Driven at up to 2,400 rpm, this screw moves the carriage of a linear slide with 341 N, or 1,357 N if the motor stalls, through a nut whose 2.5 mm balls run on a 12.6 mm circle at 5 mm lead, right-handed. Distances count from the end face of the slide's rail, positive away from the motor: nut and wipers need thread from 12 to 144 mm; a clamped stack of a 2 mm collar (bore 10.05 mm, chamfered 0.3 mm), two bearings of 10 mm bore and a 4.5 mm collar runs from 0 to -18.5 mm, followed by an M10 x 1 locknut 6.2 mm long that pulls with 4 kN; an 8 mm coupling grips from -25 to -34 mm; and a 6 x 13 x 5 mm bearing with a retaining clip sits at 152.5 mm. The maker can neither roll nor grind threads, and needs 1,000 a year.

The balls need a hard groove, and a quench after cutting would bend a slender shaft. The screw therefore starts as hardened, straightened shafting. The groove is cut into the hard skin and lapped, and the journals are ground. The groove is 0.98 mm deep and the balls bear 0.58 mm below the surface, while stock 12 mm shafting may be hard to only 0.6 mm. The shafting must therefore be ordered hard to a depth of at least 1.5 mm.

At 12 mm diameter the groove's root is 10.05 mm, just above the 10 mm journal, onto which the bearings slide from the motor end. The groove runs out into a 9.8 mm relief. This leaves a full 12 mm shoulder, 1.5 mm long, for the clamped stack, with 24 mm² of contact, or 167 MPa at 4 kN.

A relief of 8.5 mm separates the journal from the M10 x 1 thread. The tail seat is 6.005 mm for a light press in its bearing, with a 4 mm groove behind it for the clip. Centres in both ends hold the shaft for grinding. They are 60° cones, 2.5 mm wide, on a 1 mm pilot hole that ends 2.5 mm below the face. The tip of a 60° grinding centre reaches 2.17 mm deep, so it stays 0.3 mm clear; in a plain 90° cone of that width, only 1.25 mm deep, it would bottom before the cone could hold the shaft. The thread's crest is plain. A line like the seam of a rolled thread has no use on a cut one; at 0.2 mm deep, which is all that the wipers bite, it would cost a cut and leave them no grip there.

The model, in CadQuery:

```python
"""Ball screw. Along z, which counts from the end face of the slide's rail, positive away from the motor."""

from math import atan2, degrees, pi, radians, sqrt, tan
import cadquery as cq

EDGE = 0.5
CONFORMITY = 0.54  # gothic arches: radius over ball diameter
BALL_PRELOAD = 0.0003  # at each 45 degree contact, about 2 N; it is set by choosing the balls from graded sizes
SCREW_D, LEAD = 12, 5
NUT_BALL = 2.5
BALL_CIRCLE_R = 6.3
LEAD_ANGLE = degrees(atan2(LEAD, 2 * pi * BALL_CIRCLE_R))
FLARE_FROM = 1.1
SCREW_FLARE = 110
TIP_Y, INPUT_D, INPUT_L = -34, 8, 9  # 8 h6 for the coupling
JOURNAL_D, LOCK_THREAD_L, LOCK_RELIEF_D, LOCK_RELIEF_L = 10, 7, 8.5, 2  # M10 x 1
THREAD_Y = TIP_Y + INPUT_L
RELIEF_Y = THREAD_Y + LOCK_THREAD_L
JOURNAL_Y = RELIEF_Y + LOCK_RELIEF_L
GROOVE_FROM, GROOVE_TO = 4.5, 151.5
SHOULDER_Y, LAND_L, RUN_OUT_D = 0, 1.5, 9.8  # the groove ends in a relief, and leaves the bearings a full shoulder
TAIL_STEP_D, TAIL_STEP_L = 8, 1
TAIL_D, TAIL_END_Y = 6, 159.5
TAIL_SEAT_D = TAIL_D + 0.005  # 6 k5 for the bearing 686
CLIP_GROOVE_D = 4
CLIP_GROOVE_W = 0.75
CENTRE_D, CENTRE_ANGLE = 2.5, 60
CENTRE_PILOT_D, CENTRE_DEPTH = 1, 2.5  # the pilot hole keeps the grinding centre's tip free
CENTRE_CONE_L = (CENTRE_D - CENTRE_PILOT_D) / 2 / tan(radians(CENTRE_ANGLE / 2))
TAIL_BEARING_W = 5
TAIL_BEARING_Y = GROOVE_TO + TAIL_STEP_L
CLIP_Y = TAIL_BEARING_Y + TAIL_BEARING_W


def arch(ball):
    """Radius of the two arcs of a gothic groove, and how far their centres lie past the ball's, both ways."""
    radius = CONFORMITY * ball
    return radius, (radius - ball / 2 + BALL_PRELOAD) / sqrt(2)


def groove_depth(offset):
    """How far the ball screw's arch lies from the circle of the balls' centres, at that offset across the groove."""
    radius, shift = arch(NUT_BALL)
    return sqrt(radius**2 - (abs(offset) + shift) ** 2) - shift


def ball_groove(way, mouth_r, flare_angle):
    """Section of the screw's (-1) or the nut's (1) groove, square to the helix: a gothic arch with flared shoulders."""
    bottom, shoulder = (BALL_CIRCLE_R + way * groove_depth(0), 0), BALL_CIRCLE_R + way * groove_depth(FLARE_FROM)
    middle = BALL_CIRCLE_R + way * groove_depth(FLARE_FROM / 2)
    mouth = mouth_r - way * 0.1
    flare = FLARE_FROM + abs(mouth - shoulder) * tan(radians(flare_angle / 2))
    return (
        cq.Workplane("XZ")
        .transformed(rotate=(LEAD_ANGLE, 0, 0))
        .moveTo(*bottom)
        .threePointArc((middle, FLARE_FROM / 2), (shoulder, FLARE_FROM))
        .lineTo(mouth, flare)
        .lineTo(mouth, -flare)
        .lineTo(shoulder, -FLARE_FROM)
        .threePointArc((middle, -FLARE_FROM / 2), bottom)
        .close()
    )


def one_turn(section):
    """Sweeps a section through one right-handed turn about z, from +x at z = 0."""
    return section.sweep(cq.Wire.makeHelix(LEAD, LEAD, BALL_CIRCLE_R), isFrenet=True)


steps = [(INPUT_D, TIP_Y, THREAD_Y), (JOURNAL_D, THREAD_Y, RELIEF_Y), (LOCK_RELIEF_D, RELIEF_Y, JOURNAL_Y),
         (JOURNAL_D, JOURNAL_Y, SHOULDER_Y), (RUN_OUT_D, SHOULDER_Y, GROOVE_FROM), (SCREW_D, GROOVE_FROM, GROOVE_TO), (TAIL_STEP_D, GROOVE_TO, TAIL_BEARING_Y),
         (TAIL_SEAT_D, TAIL_BEARING_Y, CLIP_Y), (CLIP_GROOVE_D, CLIP_Y, CLIP_Y + CLIP_GROOVE_W), (TAIL_D, CLIP_Y + CLIP_GROOVE_W, TAIL_END_Y)]
outline = [(0, TIP_Y), *[(d / 2, y) for d, *ends in steps for y in ends], (0, TAIL_END_Y)]
chamfered = [(INPUT_D, TIP_Y), (JOURNAL_D, THREAD_Y), (JOURNAL_D, JOURNAL_Y), (TAIL_D, TAIL_END_Y)]
screw = (
    cq.Workplane("XZ")
    .polyline(outline)
    .close()
    .revolve(360, (0, 0, 0), (0, 1, 0))
    .edges("%CIRCLE")
    .filter(lambda e: (round(2 * e.radius(), 3), round(e.Center().z, 3)) in chamfered)
    .chamfer(EDGE)
)
for y, way in ((TIP_Y, 1), (TAIL_END_Y, -1)):
    centre = (
        cq.Workplane("XZ")
        .polyline([(0, y), (CENTRE_D / 2, y), (CENTRE_PILOT_D / 2, y + way * CENTRE_CONE_L),
                   (CENTRE_PILOT_D / 2, y + way * CENTRE_DEPTH), (0, y + way * CENTRE_DEPTH)])
        .close()
        .revolve(360, (0, 0, 0), (0, 1, 0))
    )
    screw = screw.cut(centre)

turn = one_turn(ball_groove(-1, SCREW_D / 2, SCREW_FLARE)).val()
groove = (
    cq.Workplane("XY")
    .pushPoints([(0, 0, k * LEAD) for k in range(int(GROOVE_TO / LEAD) + 1)])
    .eachpoint(lambda loc: turn.moved(loc))
)
screw = screw.cut(groove)

# The shoulder that the bearings are clamped against
land = cq.Workplane("XY", origin=(0, 0, SHOULDER_Y)).circle(SCREW_D / 2).extrude(LAND_L)
result = screw.union(land)
```
